Inside each hand of a reception robot, one frame carries the finger drives and the covers. Datum: the wrist's axis, 1 above the hand's upper end; z runs up, x outward, y rearward, in mm. The right hand takes the same part turned half round, so there y runs forward.

Above is a turning hub, 44 across, its face at z −4, with four M3 threads on a 34 circle and a 21 recess. Two servos, 20 × 34 × 22, drive thumb and fingers about one axis at x −20, z −56. They stand side by side along y, their flat sides at x −10, with M2 threads there.

The covers' screws pass at y ±41, z −22, and need a flange 4 thick centred on x −8. The hand's open top, about 114 × 75, should be shut so that nothing shows as it turns. A cable enters at x −16, y 22.5.

The hand holds 0.5 kg at z −95, in any position. Ten a year.

A plate across the wrist and a web down the hand do all of this. I sinter them as one piece in PA12 and leave it bare, since the covers hide all but the plate's top. When the wrist turns, a strip of that top shows past the arm, as the lid that hides the drives below.

The 4 mm web lies against the servos' flat sides, and two M2 screws set diagonally hold each one. The same web spreads into two ears for the covers' screws, so covers and fingers share one reference.

With the hand level, 0.5 kg bends the web. At its upper screw holes that is 4.9 N × 58 mm over about 39 × 4 mm of nylon, or roughly 3 MPa. A small gusset stiffens the corner to the wrist plate.

The hub sits in a shallow recess and is centred by a 20.6 mm pilot, so the four M3 screws only clamp. Round it a 2.4 mm oval plate closes the hand just inside its covers. A 5 mm hole lets the cable through.

The part in CadQuery (millimetres):

```python
"""Palm."""

import math
import cadquery as cq

KNUCKLE_Z = -56
SKIN = 2.4
HAND = (-1, -57, 57, -37, 27, 38)  # z, front, rear, inner, seam, outer at the wrist
LIMB_FULL, LIMB_PIPING = (2.1, 3.0), 9  # fullness of the outer and the inner half
CLEAR = {2: 2.4, 3: 3.4}
PRINT_PLAY = 0.4
SMALL_SERVO = (20, 34, 10, 22, 16, 10, 2, (2, 19), 14)
GRIP = 4
TABLE_D = 44
TABLE_PCD = 34
TABLE_HUB_BORE = 21
EAR_SPREAD = 82
EAR_T = 4
HAND_EARS = -22
PALM_WEB = -8
WRIST_LEAD, WRIST_SLOT = (27.5, 125), 5  # radius and angle at which the digits' lead crosses the wrist


def oval(angle, half, reach, power):
    """A point on a superellipse."""
    c, s = math.cos(angle), math.sin(angle)
    r = (abs(c) ** power + abs(s) ** power) ** (-1 / power)
    return half * r * c, reach * r * s


def side_holes(servo):
    """(along the length, along the axis) of the four threads in each side of a servo."""
    return [(-y, z) for y in servo[7] for z in (-servo[8] / 2, servo[8] / 2)]


def end_plate(row, span):
    """Shuts the hand at the wrist, just inside its shells, so that nothing opens when the two ovals cross."""
    z, front, rear, inner, seam, outer = row
    gap, (low, high) = SKIN + 1, span
    halves = []
    for side, edge, full in ((1, outer, LIMB_FULL[0]), (-1, inner, LIMB_FULL[1])):
        half = (rear - front) / 2 - gap - 1.4
        reach = abs(edge - seam) - LIMB_PIPING / 2 + 1 - gap
        points = [oval(j * math.pi / 14, half, reach, full) for j in range(15)]
        halves.append([(seam + side * (LIMB_PIPING / 2 - 1 + out), side * y) for y, out in points])
    steps = list(range(15))
    return (
        cq.Workplane("XY", origin=(0, 0, low))
        .spline(halves[0], parameters=steps)
        .lineTo(*halves[1][0])
        .spline(halves[1], parameters=steps)
        .close()
        .extrude(high - low)
    )


PALM_SCREWS = [
    (way * (SMALL_SERVO[3] / 2 + 0.1) + z, KNUCKLE_Z - y)
    for way in (1, -1)
    for y, z in side_holes(SMALL_SERVO)[::3]
]

web = (PALM_WEB - EAR_T / 2, PALM_WEB + EAR_T / 2)
web_plane = cq.Workplane("YZ", origin=(web[0], 0, 0))
seat = cq.Workplane("XY", origin=(0, 0, -4))
grip = cq.Workplane("XY", origin=(0, 0, -4 - GRIP))

# wrist plate with the slot for the digits' lead
lead_angle = math.radians(WRIST_LEAD[1])
lead = (WRIST_LEAD[0] * math.cos(lead_angle), WRIST_LEAD[0] * math.sin(lead_angle))
part = end_plate(HAND, (-1 - SKIN, -1))
part = part.cut(seat.pushPoints([lead]).circle(WRIST_SLOT / 2).extrude(4))

# seat of the table
part = part.union(grip.circle((TABLE_D + 4.5) / 2).extrude(GRIP + 3))
part = part.cut(seat.circle((TABLE_D + 0.8) / 2).extrude(4))
part = part.union(seat.circle((TABLE_HUB_BORE - PRINT_PLAY) / 2).extrude(3))  # pilot in the hub

# web and its gusset
web_height = -4 - (KNUCKLE_Z - 8)
part = part.union(
    cq.Workplane("XY", origin=(PALM_WEB, 0, KNUCKLE_Z - 8))
    .box(EAR_T, 2 * SMALL_SERVO[3], web_height, centered=(True, True, False))
    .edges("|X")
    .fillet(3)
)
part = part.union(
    cq.Workplane("XZ")
    .polyline([(web[1], -4 - GRIP), (10, -4 - GRIP), (web[1], -30)])
    .close()
    .extrude(2, both=True)
)

# shell ears
part = part.union(web_plane.center(0, HAND_EARS).slot2D(EAR_SPREAD + 14, 14).extrude(EAR_T))
part = part.cut(
    web_plane.pushPoints([(EAR_SPREAD / 2, HAND_EARS), (-EAR_SPREAD / 2, HAND_EARS)])
    .circle(3.2 / 2)
    .extrude(EAR_T)
)

# screws of the table and of the servos
part = part.cut(grip.polarArray(TABLE_PCD / 2, 0, 360, 4).circle(CLEAR[3] / 2).extrude(GRIP))
part = part.cut(web_plane.pushPoints(PALM_SCREWS).circle(CLEAR[2] / 2).extrude(EAR_T))

result = part
```
